This frame joins fingers, motor and wrist in a robot gripper; 600 a year, indoors. Datum: the wrist's roll axis, z up from its joint plane.

- Fingers: 20 mm wide, on 5 mm shafts along y at x = ±30.5, z = 70, with an M3 countersunk screw in each end.
- Motor: stands at z = 52.4 on a 15 mm spigot 2 mm deep, with M2 threads at (±7.2, ±7.5). Its screw runs down the axis.
- Yoke: slides below on two 4 mm rods at x = ±11, which you hold. Its top must stop at z = 47.4.
- Wrist: two walls at y = ±11.9, 3.1 thick and 35 long near their tops at z = 39, with round bosses, 6.6 mm across at the top, for 2.9 mm tapping screws at x = ±12.
- Palm pad: 2.2 mm nibs at x = ±18.5, z = 69.2.
- Cover: from z = 33.5 up, its side slots are 27 mm wide.

Loads: 204 N lifts the motor, 102 N pulls each shaft down, and 9.9 N m twists the frame.

Shafts, motor and rods have to keep their places to each other, so one moulding holds them all. PA6-GF30 is stiff enough at walls of about 3 mm, and 600 a year carries the mould.

Two cheeks with outer faces 26.8 mm apart pass through the cover's slots and leave the fingers about 0.6 mm a side. A 3 mm deck between them carries the motor. Under it, two bosses reach down to z = 47.4; they stop the yoke and give each rod 5 mm of grip.

Four tubular posts stand on the walls and take the long screws. The twist doesn't rest on these: the cheeks' legs reach 5.5 mm down past the walls' ends. There 9.9 N m makes 9.9/0.0238 = 416 N on about 17 mm², or 24 MPa. Crossbars tie the legs together.

The inner faces have draft: they open upward above and beside the deck, and downward under it. Shaft holes are drilled and rod holes reamed after moulding, because moulded holes would not line up well enough.

The model, in build123d:

```python
"""Gripper frame."""

import math
from build123d import *

DRAFT = 0.75
SLOPE = math.tan(math.radians(DRAFT))
FACE = 17.5  # joint plane to the underside of the wrist's part that carries the two walls
SOCKET_T = 7
SEAT = FACE + SOCKET_T  # joint plane to the floor from which those walls rise
PIVOT = (30.5, 70)
PIVOT_D = 5
BRACKET_R = 7.2
FINGER_W = 20
CHEEK_IN, CHEEK_OUT, CHEEK_TOP, CROSSBAR_T = 10.4, 13.4, 71.8, 2.6
SLOT_Z = 33.5
NIB_AT = (18.5, 69.2)
NIB_D = 2.2
BRACKET, BRACKET_TAIL = ((26.7, SLOT_Z), (32, SLOT_Z), (33, 46)), ((32.2, SLOT_Z), (32.2, 39), (36.2, 48))  # the tail is rounded to the cover
CLOSE, SQUEEZE, OPEN = 17, 3.5, 36  # a finger's swing from parallel; the yoke has room to squeeze on after the tips have met
ARM_R = 13.5
ARM_ANGLE = -147
YOKE_X = 23
YOKE_R = 3.3
YOKE_RISE = 7.5
GUIDE_X = 11
GUIDE_D = 4
GUIDE_HOLE = 3.97
GUIDE_BOSS = (6.8, 2)
THRUST_BEARING = (5, 13, 4)
CAN_SPIGOT = (15, 2)
CAN_SCREW = (7.2, 7.5)
DECK_X, DECK_T, DECK_NOTCH = 15.5, 3, 15.2
STAND_X = 17.6
STAND_TOP = 39
STAND_SCREW = (12, 11.9)
STAND_BOSS = 7


def polar(radius, angle, centre=(0, 0)):
    return centre[0] + radius * math.cos(math.radians(angle)), centre[1] + radius * math.sin(math.radians(angle))


def arm_pin(swing):
    return polar(ARM_R, ARM_ANGLE + swing, PIVOT)


def yoke_height(swing):
    x, z = arm_pin(swing)
    return z - math.sqrt(LINK_L ** 2 - (x - YOKE_X) ** 2)


LINK_L = round(math.dist(arm_pin(CLOSE + SQUEEZE), (YOKE_X, SEAT + YOKE_R)), 1)
STOP_Z = round(yoke_height(-OPEN) + YOKE_RISE, 1)
DECK_Z = STOP_Z + GUIDE_BOSS[1]
CAN_Z = DECK_Z + DECK_T
CLEARANCE = {2: 2.4, 2.5: 2.9, 3: 3.4, 4: 4.5, 5: 5.5, 6: 6.6}
SUNK_HEADS = {3: 6.72, 6: 13.44}


def face_of(points, plane=Plane.XY):
    return Face(Wire.make_polygon([plane.from_local_coords(p) for p in points]))


def prism(points, plane, width):
    """A polygon, extruded evenly to both sides of its plane."""
    return Solid.extrude(face_of(points, plane.offset(-width / 2)), plane.z_dir * width)


def rod(d, start, end, end_d=None):
    run = Vector(end) - Vector(start)
    plane = Plane(start, z_dir=run)
    return Solid.make_cone(d / 2, end_d / 2, run.length, plane) if end_d else Solid.make_cylinder(d / 2, run.length, plane)


def block(x, y, z):
    return Solid.make_box(x[1] - x[0], y[1] - y[0], z[1] - z[0], Plane((x[0], y[0], z[0])))


def contour(outside, inside):
    """Outside and inside of a turned piece, both from its low end: given as (diameter, z), with a chamfer as third figure, and returned as (radius, z)."""
    loop, sides = [*outside, *inside[::-1]], ([], [])
    for k, (d, z, *edge) in enumerate(loop):
        corner = Vector(d / 2, z)
        near = [Vector(p[0] / 2, p[1]) for p in (loop[k - 1], loop[(k + 1) % len(loop)])]
        points = [corner + (p - corner).normalized() * edge[0] for p in near] if edge else [corner]
        sides[k >= len(outside)].extend((round(p.X, 3), round(p.Y, 3)) for p in points)
    return sides[0], sides[1][::-1]


def turned(profile):
    with BuildPart() as piece:
        with BuildSketch(Plane.XZ):
            add(face_of([*profile[0], *profile[1][::-1]]))
        revolve(axis=Axis.Z)
    return piece.part


def four(x, y):
    return [(x, y), (-x, y), (-x, -y), (x, -y)]


def bores(spots, d, low, high):
    return [rod(d, (x, y, low), (x, y, high)) for x, y in spots]


def sunk_hole(d, depth, bore=None):
    """A countersunk hole for an ISO 10642 screw, below z = 0."""
    bore = bore or CLEARANCE[d]
    return turned(contour([(bore, -depth), (bore, (bore - SUNK_HEADS[d]) / 2), (SUNK_HEADS[d], 0), (SUNK_HEADS[d], 1)], [(0, -depth), (0, 1)]))


def cross_hole(centre, d):
    return rod(d, (centre[0], -FINGER_W, centre[1]), (centre[0], FINGER_W, centre[1]))


def mirrored(side):
    return [*side, *((-x, z) for x, z in side[::-1])]


def gap(x, half, low, high):
    """The room that a slide leaves: reaching half to each side at low, and opening toward high."""
    wide = half + abs(high - low) * SLOPE
    return prism([(-half, low), (half, low), (wide, high), (-wide, high)], Plane.YZ.offset(sum(x) / 2), x[1] - x[0])


def cheek_outline():
    """Its two legs straddle a wall of the wrist, and take the twist."""
    with BuildSketch() as outline:
        add(face_of(mirrored([(STAND_X - 0.1, STAND_TOP), (STAND_X, SLOT_Z), *BRACKET[1:], polar(BRACKET_R, -11, PIVOT), (PIVOT[0], CHEEK_TOP), (DECK_NOTCH + 0.3, CHEEK_TOP), (DECK_NOTCH, CAN_Z)])))
        with Locations(*mirrored([PIVOT])):
            Circle(BRACKET_R)
    return outline.sketch.face()


def cheek_gaps():
    """The room between the cheeks: over and beside the deck, and under it."""
    column = block((-DECK_X, DECK_X), (-CHEEK_OUT, CHEEK_OUT), (0, CAN_Z))
    return gap((-50, 50), CHEEK_IN - 0.3, SLOT_Z - 1, PIVOT[1] + BRACKET_R + 1) - column, gap((-DECK_X, DECK_X), CHEEK_IN - 0.7, DECK_Z, SLOT_Z - 1)


def deck_holes():
    """The motor's seat and screws, the frame's own screws, and the cores of the guide rods' holes."""
    return [*bores([(0, 0)], CAN_SPIGOT[0] + 0.1, CAN_Z - CAN_SPIGOT[1], CAN_Z), *bores([(0, 0)], THRUST_BEARING[1] - 2, DECK_Z, CAN_Z), *bores(four(*CAN_SCREW), CLEARANCE[2], DECK_Z, CAN_Z),
            *(rod(3.1, (x, y, STAND_TOP), (x, y, CAN_Z), 3.35) for x, y in four(*STAND_SCREW)), *bores(mirrored([(GUIDE_X, 0)]), GUIDE_D - 0.5, STOP_Z, CAN_Z)]


def gripper_frame_moulding():
    """Two cheeks that end in the fingers' root brackets."""
    (inner, _), (outer, _) = BRACKET[:2]
    with BuildPart() as frame:
        extrude(Plane.XZ * cheek_outline(), CHEEK_OUT, both=True)
        for room in cheek_gaps():
            add(room, mode=Mode.SUBTRACT)
        add([rod(STAND_BOSS - 0.5, (x, y, STAND_TOP), (x, y, CAN_Z), STAND_BOSS - 0.2) for x, y in four(*STAND_SCREW)])
        add(bores(mirrored([(GUIDE_X, 0)]), GUIDE_BOSS[0], STOP_Z, DECK_Z))
        add([block(x, (-CHEEK_IN - 1, CHEEK_IN + 1), (SLOT_Z, SLOT_Z + CROSSBAR_T)) for x in ((inner, outer), (-outer, -inner))])
        add(turned(contour([(90, SLOT_Z), (90, BRACKET_TAIL[-1][1])], [(2 * radius, z) for radius, z in BRACKET_TAIL])), mode=Mode.SUBTRACT)
        for hole in [*deck_holes(), *(cross_hole(spot, NIB_D + 0.3) for spot in mirrored([NIB_AT]))]:
            add(hole, mode=Mode.SUBTRACT)
    return frame.part


def pivot_ends():
    """On the cheeks' outer faces, with z pointing out."""
    return [Pos(x, side * CHEEK_OUT, z) * Rot(-90 * side, 0, 0) for x, z in mirrored([PIVOT]) for side in (1, -1)]


with BuildPart() as frame:
    add(gripper_frame_moulding())
    add([end * sunk_hole(3, 4, PIVOT_D) for end in pivot_ends()], mode=Mode.SUBTRACT)
    add(bores(mirrored([(GUIDE_X, 0)]), GUIDE_HOLE, STOP_Z, CAN_Z), mode=Mode.SUBTRACT)

result = frame.part
```
